Beside each dispensing station the operator wants a small cup within reach, for wipes and spent needles.

Datum: the station arm's vertical outer face.

- Cup: body 41 mm in diameter, hanging upright with its axis 34 mm from the datum. Its flange is held by four M3 screws on a 51 mm circle. Full, it weighs 0.2 kg.
- Arm: fixing is by two M4 screws that come through the arm from behind, level with each other and 26 mm apart, and reach 7.5 mm past the face.
- Someone will lean on it: allow 50 N down at the cup's axis.
- No sharp corners, as sleeves pass close by.
- Adhesive drips must wipe off.
- 24 a year.

I make it a flat ring with a short root, 10 mm thick, milled from 6061-T6 and anodised so that it wipes clean. The 42 mm bore gives the cup half a millimetre all round. An outside of 60 mm leaves at least 3 mm of metal on both sides of each M3 hole.

The outline is an octagon with 8 mm radii, which has no points to catch a sleeve. Toward the arm it ends in a root 38 mm wide.

The M4 threads enter the root's end at mid-thickness, with 3 mm above and below, and stop short of the bore. A 50 N lean at 34 mm is 1.7 N m. The screws act 5 mm above the root's lower edge, so each carries about 170 N, little for an M4. The root itself sees under 3 MPa.

The model, in CadQuery:

```python
"""Cup ring, in the frame of its station: z is up, the arm's outer face is x = -80, and the cup's axis stands at x = -114, y = -500."""

import math
import cadquery as cq

PITCH = {3: 0.5, 4: 0.7, 5: 0.8, 6: 1, 8: 1.25, 10: 1.5}
TAP_DRILL = {3: 2.5, 4: 3.3, 5: 4.2, 6: 5, 8: 6.8, 10: 8.5}
SCREW_LENGTHS = (6, 8, 10, 12, 16, 20, 25, 30, 35, 40)

UPRIGHT_X = (-68, -53)
ARM_X = (-80, -68)
CUP_RING_X, CUP_RING_Y, CUP_RING_Z = (-144, ARM_X[0]), (-530, -470), (382, 392)
CUP_RING_BORE, CUP_RING_CORNER, CUP_RING_ROOT, CUP_RING_CIRCLE = 42, 17, 38, 51


def screw_length(d, thick, sink):
    """The longest stock screw that enters no further than 2.3 d."""
    return max(n for n in SCREW_LENGTHS if n <= thick - sink + 2.3 * d)


d = 4
thick = UPRIGHT_X[1] - ARM_X[0]
sink = d + 0.5
bite = screw_length(d, thick, sink) - thick + sink
thread_depth = math.ceil(bite + 1.5 * PITCH[d])
drill_depth = thread_depth + math.ceil(2 * PITCH[d])
screw_points = [(-13, 0), (13, 0)]

side = CUP_RING_Y[1] - CUP_RING_Y[0]
height = CUP_RING_Z[1] - CUP_RING_Z[0]
x, y = CUP_RING_X[0] + side / 2, sum(CUP_RING_Y) / 2
far, near = side / 2, side / 2 - CUP_RING_CORNER
root = CUP_RING_ROOT / 2

cup_axis = cq.Workplane("XY", origin=(x, y, CUP_RING_Z[0]))
arm_face = cq.Workplane("YZ", origin=(ARM_X[0], y, sum(CUP_RING_Z) / 2))

ring = (
    cup_axis
    .polyline([
        (CUP_RING_X[1] - x, root),
        (near, far), (-near, far), (-far, near),
        (-far, -near), (-near, -far), (near, -far),
        (CUP_RING_X[1] - x, -root),
    ])
    .close()
    .extrude(height)
    .edges("|Z and (not >X)")
    .fillet(8)
)

ring = (
    ring
    .copyWorkplane(cup_axis)
    .circle(CUP_RING_BORE / 2)
    .cutThruAll()
    .copyWorkplane(cup_axis)
    .polarArray(CUP_RING_CIRCLE / 2, 0, 360, 4)
    .circle(3 / 2)
    .cutThruAll()
)

# The threads, blind with the drill's run-out.
ring = (
    ring
    .copyWorkplane(arm_face)
    .pushPoints(screw_points)
    .circle(d / 2)
    .cutBlind(-thread_depth)
    .copyWorkplane(arm_face)
    .pushPoints(screw_points)
    .circle(TAP_DRILL[d] / 2)
    .cutBlind(-drill_depth)
)

result = ring
```
